Design the guard along each long side of a robot's battery box, against stakes and stones. The box is of 2 mm steel sheet, 530 mm long. Measure x from the middle of its length, y outward from its side wall, z up from its underside.

The box hangs by a lip at z = 175. Four M6 screws go up into the lip at x = ±70 and ±200, y = 17, with heads 10.5 mm across. They must come out with a straight driver from below while the guard stays on the box. The guard must not reach below the box.

The robot weighs 363 kg loaded and moves sideways at 0.5 m/s. Stopped within 50 mm, that is about 1 kN at any point. Mud and wet grass. Yearly need: 20.

A straight bar along the wall does this, so I saw 30 × 30 × 2 mm square tube in S235, which welds to the box and is coated with it. At 520 mm it stops 5 mm short of the box at each end.

Even if the thin wall gave no support, 1 kN at mid-length bends it by 1,000 × 520 / 4 = 130 N m. On about 1,870 mm³ that is 70 MPa.

The screws lie 17 mm out, right above the tube. Four 14 mm holes go through both walls at x = ±70 and ±200, 2 mm off the tube's middle. Driver and 10.5 mm screw head both pass. The holes cut the top and bottom walls close to the neutral axis for a sideways blow, so they cost little stiffness.

The part in CadQuery (millimetres):

```python
"""Belly rail. A straight driver reaches the box's screws through it.
Drawn about the tube's middle, which lies at x = 0, y = 15, z = 20 on the box."""

import cadquery as cq

RAIL_Y = 265
BELLY_Y = 250
BELLY_SCREWS_X = (-200, -70, 70, 200)
BUMPER = 30
BUMPER_WALL = 2
BUMPER_R = 3
BUMPER_L = 520
DRIVER_HOLE = 14


def drill(body, places, d, depth):
    """Holes that go down from each place."""
    holes = cq.Workplane("XY").pushPoints(places).circle(d / 2).extrude(-depth)
    return body.cut(holes)


def square_tube(length, side, wall, radius):
    """EN 10219, along X."""
    inside = side - 2 * wall
    bore = cq.Workplane("XY").box(length, inside, inside).edges("|X").fillet(radius - wall)
    return cq.Workplane("XY").box(length, side, side).edges("|X").fillet(radius).cut(bore)


def belly_rail_holes():
    return [(x, RAIL_Y + 2 - BELLY_Y - BUMPER / 2, BUMPER / 2) for x in BELLY_SCREWS_X]


part = square_tube(BUMPER_L, BUMPER, BUMPER_WALL, BUMPER_R)
part = drill(part, belly_rail_holes(), DRIVER_HOLE, BUMPER)

result = part
```
